Design the pot shelf that also braces the four legs of a kitchen range. Measure from the centre of its upper surface, in mm.

- Legs: stainless tubes of 40 diameter, upright, at x = ±268 and y = ±263. They run on above and below the shelf.
- Load: 400 N of pots anywhere, including the middle of an edge.
- A stiffening channel, 112 wide, 574 long and 25 deep, will be fixed under the middle from left to right. It must go in from below and stay hidden from the side.
- Hold the legs against sway as well as tying them together.
- Stay within x = ±303, the width of the range.
- No sharp edge where hands reach; washed with detergent.
- Yearly need: 1,000.

The shelf is a shallow pan turned upside down, 590 × 580 mm, laser-cut and folded from 1.2 mm stainless 304. Its corners are welded after folding.

The worst load is 400 N at the middle of the front edge, between legs 536 mm apart. The edge turns down 32 mm and then inward 6.9 mm. Counting 20 mm of the top with it: 400 × 536 / 4 / 480 mm³ = about 110 MPa, roughly half of yield. The inward lip also turns the cut edge away from the hands, except at the corners. There the last 48 mm of each side edge and the last 7 mm of the front and rear edges have no lip, and their cut edges face down, where the laser's sharp edge would meet the fingers. So these edges are rounded to 0.5 mm on both faces. The corner welds are dressed to the same radius, so that the rounding runs right round each corner, and the lips' own edges are deburred.

The legs pass through 40.2 mm holes. The front and rear lips end 0.1 mm from the tubes, so each leg can be welded at the top sheet and again at a lip about 30 mm lower. Two levels of weld resist sway far better than one. The side lips stop short of the legs to leave room for the last folds.

Between the side lips 576 mm stays open, so the 574 mm channel goes in from below and hides behind the edge.

The part in FreeCAD (millimetres):

```python
"""Shelf, drawn upside down: the centre of its upper surface is the origin, and z points down in the range."""

import math

import FreeCAD as App
import Part
from FreeCAD import Vector

SHELF_T = 1.2
LEG_D = 40
LEG_X, LEG_Y = 268, (54, 580)
SHELF_H = 32
SHELF_EDGE = 27
EDGE_R = 0.5  # on both faces of the cut edges that have no lip
SHELF_W, SHELF_L = 2 * (LEG_X + SHELF_EDGE), LEG_Y[1] - LEG_Y[0] + 2 * SHELF_EDGE


def bend(half, flange, t, end):
    """A bend from a flange at z = 0 up into the wall at x = half, from -end to end in y."""
    def point(x, z):
        return Vector(half - x, -end, z)

    k = 2 - math.sqrt(0.5)
    outer = Part.Arc(point(2 * t, 0), point(2 * t * (k - 1), 2 * t * (k - 1)), point(0, 2 * t))
    wall_end = Part.makePolygon([point(0, 2 * t), point(0, 3 * t), point(t, 3 * t), point(t, 2 * t)])
    inner = Part.Arc(point(t, 2 * t), point(k * t, k * t), point(2 * t, t))
    flange_end = Part.makePolygon([point(2 * t, t), point(flange, t), point(flange, 0), point(2 * t, 0)])
    profile = Part.Wire([outer.toShape()] + wall_end.Edges + [inner.toShape()] + flange_end.Edges)
    return Part.Face(profile).extrude(Vector(0, 2 * end, 0))


def pan(width, length, depth, t, lip):
    """A folded pan with its walls up and a lip turned inward."""
    part = Part.makeBox(width - 4 * t, length - 4 * t, t, Vector(2 * t - width / 2, 2 * t - length / 2, 0))
    sides = []
    for turn, half, along in ((0, width / 2, length - 2 * t - 0.4), (90, length / 2, width)):
        flat = (length if turn == 0 else width) / 2 - 2 * t - 0.3
        end = flat - lip + t if turn else flat - 1.5 * depth  # the short lips leave room for the last two bends
        lower_bend = bend(half, 3 * t, t, flat)

        wall = Part.makeBox(t, along, depth - 2 * t, Vector(half - t, -along / 2, 2 * t))
        cuts = [Part.makeBox(t, 2 * end, 4 * t, Vector(half - t, -end, depth - 2 * t))]
        for y in (-end - t / 2, end + t / 2):  # bend reliefs
            a = Vector(half - t, y - t / 2, depth - 3 * t)
            b = Vector(half - t, y + t / 2, depth - 3 * t)
            up = Vector(0, 0, 6 * t)
            arc = Part.Arc(a, Vector(half - t, y, depth - 3.5 * t), b).toShape()
            outline = Part.Wire([arc] + Part.makePolygon([b, b + up, a + up, a]).Edges)
            cuts.append(Part.Face(outline).extrude(Vector(t, 0, 0)))
        wall = wall.cut(cuts)
        # the bare edges beyond the lip, where hands reach
        bare = [e for e in wall.Edges if e.CenterOfMass.z > depth - 0.01 and e.Length > 2 * t]
        wall = wall.makeFillet(EDGE_R, bare)

        upper_bend = bend(half, lip, t, end).mirror(Vector(0, 0, depth / 2), Vector(0, 0, 1))
        side = wall.multiFuse([lower_bend, upper_bend])
        for angle in (turn, turn + 180):
            sides.append(side.rotated(Vector(0, 0, 0), Vector(0, 0, 1), angle))
    return part.multiFuse(sides)


# Its corners are welded with the legs; they are drawn as they leave the brake
# The corner welds are dressed to EDGE_R, and the lips' edges deburred
shelf = pan(SHELF_W, SHELF_L, SHELF_H, SHELF_T, lip=SHELF_EDGE - LEG_D / 2 - 0.1)
leg_y = (LEG_Y[1] - LEG_Y[0]) / 2
legs = [
    Part.makeCylinder(LEG_D / 2 + 0.1, SHELF_T, Vector(x, y, 0))
    for x in (-LEG_X, LEG_X)
    for y in (-leg_y, leg_y)
]

result = shelf.cut(legs).removeSplitter()
Part.show(result)
```
